Background: an electric actuator raises a mower deck by pushing a tie bar lengthwise. The bar sits lower than the actuator, so a pair of these pieces, one on each flank, reaches up to the actuator's pin. Heights are from the line through the bar's own end pins.

- Tie bar: folded steel channel, open below, 28 mm wide outside. Its top is at 19 mm, and its flanks are flat up to 13 mm and reach down to -12 mm.
- Actuator pin: 10 mm, across the bar, at 71 mm, with 20 mm washers against the pieces.
- Load: 3.6 kN along the bar at the actuator's peak, shared by the two pieces, in either direction.
- The pin is drawn out for service.
- Outdoors, wet.
- 1,200 a year.

Each piece takes 1.8 kN at the pin, 52 mm above the bar's top, which bends it in its own plane by 94 N m. A flat plate is stiff in just that direction, so 3 mm S235 is enough if it widens downward.

The lug tapers from a 13 mm radius round the eye to a 52 mm foot. At the bar's top it is 45.7 mm wide, and the stress there is 90 MPa. The taper keeps metal where the bending grows.

The foot is 69 mm below the eye, so it overlaps the flank and can be welded along its edges. The hole is 10.5 mm, loose enough for the pin to pass both lugs after welding and coating. The eye's 26 mm also backs the whole washer. Laser cutting gives hole and outline in one go.

The part in CadQuery (millimetres):

```python
"""Tie lug."""

import math
import cadquery as cq

RAIL_Z = 420
CRANK_UPPER = (18, 94)
PIN_HOLE = 10.5
TIE_T = 3
TIE_Z = RAIL_Z + CRANK_UPPER[1]
ACTUATOR_Z = 585
TIE_LUG_W, TIE_LUG_FOOT, EYE_R = 52, 2, 13


def lug(width, height, r, t):
    """A tapered lug with its eye at the origin."""
    angle = math.atan2(-height, width / 2) + math.acos(r / math.hypot(width / 2, height))
    touch = (r * math.cos(angle), r * math.sin(angle))
    return (
        cq.Workplane("XY")
        .moveTo(-width / 2, -height)
        .lineTo(width / 2, -height)
        .lineTo(*touch)
        .threePointArc((0, r), (-touch[0], touch[1]))
        .close()
        .moveTo(0, 0)
        .circle(PIN_HOLE / 2)
        .extrude(t / 2, both=True)
    )


result = lug(TIE_LUG_W, ACTUATOR_Z - TIE_Z - TIE_LUG_FOOT, EYE_R, TIE_T)
```
